A stack of four switch housings is drawn together by two steel screws, one at each side. Around each screw we want a piece that insulates it from live parts, keeps the housings in line and offers a flat outer face for terminal numbers.

Datum is the screw's axis; the screw is M3. The housings form a straight channel, 6.7 mm high and centred on the screw. Its floor is 3.45 mm inward, and it opens at the housings' side face, 6 mm outward. The channel is 88 mm long, closed at both ends. From the rear end a plastic tube round the screw, 4.9 mm across at its root, reaches 9 mm into the channel and must overlap with this piece. Quantity: 100,000 a year.

Nothing changes along the channel, so one extruded section sawn to length does the work without a mould. Polycarbonate V0 is stiff, insulates and resists flame.

The section is 6.5 mm high, with 0.1 mm of play above and below, so it keys the four housings to one another. It runs from 3.35 mm inward of the screw to 4.5 outward, which leaves the numbered face 1.5 mm below the housings' side, out of the way of knocks.

A 5 mm square hole takes the 4.9 mm tube and clears the M3 screw. The walls are 0.75 mm above and below, 0.85 inside and 2 mm at the numbered face.

At 87.6 mm long it is 0.4 short of the channel, so the screws clamp the housings and not the strip. It still overlaps the tube by at least 8.6 mm.

CAD program (build123d, mm):

```python
"""Number strip. It keys the decks together, and sleeves the tie screw."""

from build123d import *

PLAY = 0.1
POLES = 4
TIE_X = 22.5
PITCH = 21.5
STRIP = 6.7
STRIP_OUT = 27
STRIP_HOLE = 5
STRIP_IN = 2
STRIP_L = POLES * PITCH + STRIP_IN - 0.4
CUT = Mode.SUBTRACT

with BuildPart() as p:
    with BuildSketch():
        with Locations((-STRIP / 2, 0)):
            Rectangle(STRIP_OUT - TIE_X + STRIP / 2, STRIP - 2 * PLAY, align=(Align.MIN, Align.CENTER))
        Rectangle(STRIP_HOLE, STRIP_HOLE, mode=CUT)
    extrude(amount=STRIP_L)

result = p.part
```
